The product's name is shown on the curved steel front of a laboratory machine.

- Surface: brushed stainless steel, an upright cylinder of 900 mm radius; the label's length runs round the curve
- Print: one line within 110 x 22 mm
- Free room on the front: 300 mm along the curve, 100 mm high
- Wiped daily with detergent or 70% ethanol, with the odd drop of dilute acid; edges must not lift
- Stays for the life of the machine
- 1,000 a year

Wiping is what kills a label: the cloth catches a corner and the cleaner creeps under it. So I give it no corners. The film is 124 x 32 mm, and its ends are rounded to 15.5 mm, almost a half circle. The corners of the print still keep 2 mm from the edge, and the line has 7 mm at each end and 5 mm above and below.

Polyester film stands ethanol and dilute acid. At 0.25 mm it has a low edge for the cloth to catch and bends to the 900 mm radius with hardly any force, so the adhesive is not loaded by the film's wish to lie flat.

A steel-rule die cuts the plain outline in one stroke and costs little, which fits a run of a thousand.

The part in CadQuery (millimetres):

```python
"""Name label."""

import cadquery as cq

BOW_R = 900
FILM = 0.25
NAMEPLATE = (124, 32)
NAMEPLATE_R = 15.5


def film(shape, radius, thickness):
    """A flat shape laid on a cylinder that lies along y, its crown at z = 0."""
    return (
        cq.Workplane("XZ", origin=(0, 60, -radius))
        .circle(radius + thickness)
        .circle(radius)
        .extrude(120)
        .intersect(shape)
    )


size = NAMEPLATE
corner = NAMEPLATE_R
radius = BOW_R
thickness = FILM

flat = cq.Workplane("XY").box(*size, 60).edges("|Z").fillet(corner)

result = film(flat, radius, thickness)
```
